Two batteries of 14.6 kg stand side by side in a cargo drone, and something must hold them down in flight yet come away by hand at every swap. Their centres lie 96 mm either side of the middle, with their tops 4.9 mm below the tops of the frame's two side beams. Those beams are 40 mm wide, 420 mm apart between centres, and each has an M6 thread in its top, with a rim 0.6 mm proud. A hard landing can throw each battery upward at 3 g, or 430 N. The yearly need is 1,000, for use in rain.

A bar right across both batteries needs only the two threads in the beams. It is 460 mm long, so it covers both beams to their outer edges, with a 6.6 mm hole at each end for a hand screw.

The bar works in bending: 430 N x 114 mm from thread to battery centre is 49 N m. Box section of 20 x 20 x 2 mm has a modulus of 787 mm³, so it sees 62 MPa and bows about 1.8 mm. 6061-T6 stands several times that stress. Solid bar of the same size would weigh nearly three times as much.

The underside rests on the threads' rims, 5.5 mm above the batteries, which leaves room for a squeezed cushion under each half. Section is sawn, drilled in a jig and anodised; that jig is the only tool to pay for.

The model, in CadQuery:

```python
"""Pack strap."""

import cadquery as cq

HUB_X = 210
BEAM_W = 40
BEAM_WALL = 2
STRAP_W = 20
CLEARANCE = {3: 3.4, 4: 4.5, 5: 5.5, 6: 6.6, 8: 9, 10: 11, 12: 13}


def box_section(length, width, height, wall=BEAM_WALL):
    """Box section along X, standing on z = 0."""
    return (
        cq.Workplane("YZ", origin=(0, 0, height / 2))
        .rect(width, height)
        .rect(width - 2 * wall, height - 2 * wall)
        .extrude(length / 2, both=True)
    )


strap = (
    box_section(2 * HUB_X + BEAM_W, STRAP_W, STRAP_W)
    .faces(">Z")
    .workplane(origin=(0, 0, STRAP_W))
    .pushPoints([(s * HUB_X, 0) for s in (1, -1)])
    .hole(CLEARANCE[6])
)

result = strap
```
